The rotor of a small fan motor needs a body that holds its ring magnet and closes the magnetic circuit behind it. Heights are from the fan's rear face.

- Magnet: 40.3 mm outside, 34.6 mm inside, from 8.6 to 19.6 mm, four poles, glued in.
- Fan wheel: plastic moulded over the outside. On the front it covers everything beyond radius 13.5 and ends at 24.2 mm, level with your part's bare centre. It must not turn on the part.
- Boss on the axis: an 8 mm neck, riveted over your front face at 24.2 mm, with an 11 mm flange behind.
- Stator: reaches 20 mm at radius 7.2.

Torque stays below 12 mN·m at 1,500 rpm. Humid room air. 40,000 a year.

The magnet's flux has to return through this part, so it is steel. DC01 draws well, and zinc plating protects it.

It is a cup of 0.8 mm sheet, 42 mm outside and 16 mm high. The blank is about 62 mm across, a draw ratio of 1.5, so one draw is enough. The inside is 40.4 mm, which leaves 0.05 mm a side for the magnet's glue. The inner corner radius of 2.4 mm begins at 19.6 mm, just where the magnet ends.

The end face is stepped. The centre, 25 mm across, stands 1.4 mm higher than the shoulder round it. Plastic fills that step and finishes level with the bare centre.

Three 2.5 mm holes in the shoulder, at radius 16, let the plastic flow through and lock the wheel against turning. An 8 mm hole in the middle takes the boss's neck.

The part in OpenSCAD (millimetres):

```openscad
// Rotor cup.

$fn = 96;

FAN_T = 25;
CUP_D = 42;
CUP_T = 0.8;
CUP_Z = 8.2;
CUP_R = 2.4;
CUP_RISE = 1.4;
CUP_CROWN_D = 25;
CUP_RAMP = 1.4;
KEY_D = 2.5;  // the impeller's plastic flows into these holes
KEY_R = 16;
KEYS = 3;
HUB_TOP = 24.2;
BOSS_NECK_D = 8;
EPS = 0.01;

function xy(c) = [c[0], c[1]];
function unit(v) = v / norm(v);

// The points of an arc of radius r that rounds corner c between its neighbours a and b.
function fillet(a, c, b, r) =
    let (
        u = unit(a - c),
        v = unit(b - c),
        half = acos(u * v) / 2,
        centre = c + unit(u + v) * r / sin(half),
        start = c + u * r / tan(half) - centre,
        from = atan2(start[1], start[0]),
        sweep = sign(cross(-u, v)) * (180 - 2 * half),
        steps = ceil($fn * abs(sweep) / 360)
    )
    [for (i = [0 : steps]) centre + r * [cos(from + sweep * i / steps), sin(from + sweep * i / steps)]];

// A face through corners [x, y] or [x, y, radius].
module rounded_outline(corners) {
    n = len(corners);
    polygon([
        for (i = [0 : n - 1])
            let (c = corners[i])
            each len(c) == 3
                ? fillet(xy(corners[(i + n - 1) % n]), xy(c), xy(corners[(i + 1) % n]), c[2])
                : [c]
    ]);
}

// The cup's outside (offset 0) or inside (offset CUP_T), from its rim to its axis.
module cup_section(offset, rim = CUP_Z) {
    r = CUP_D / 2 - offset;
    low = HUB_TOP - CUP_RISE - offset;
    high = HUB_TOP - offset;
    crown = CUP_CROWN_D / 2 - offset * tan(atan2(CUP_RISE, CUP_RAMP) / 2);
    rounded_outline([
        [0, rim],
        [r, rim],
        [r, low, CUP_R + CUP_T - offset],
        [crown + CUP_RAMP, low, CUP_T + offset],
        [crown, high, 2 * CUP_T - offset],
        [0, high]
    ]);
}

module neck_section() {
    translate([-EPS, 0])
        square([BOSS_NECK_D / 2 + EPS, FAN_T]);
}

module keys() {
    for (i = [0 : KEYS - 1])
        rotate(i * 360 / KEYS)
            translate([KEY_R, 0, 0])
                cylinder(d = KEY_D, h = FAN_T);
}

difference() {
    rotate_extrude($fn = 192)
        difference() {
            cup_section(0);
            cup_section(CUP_T, CUP_Z - EPS);
            neck_section();
        }
    keys();
}
```
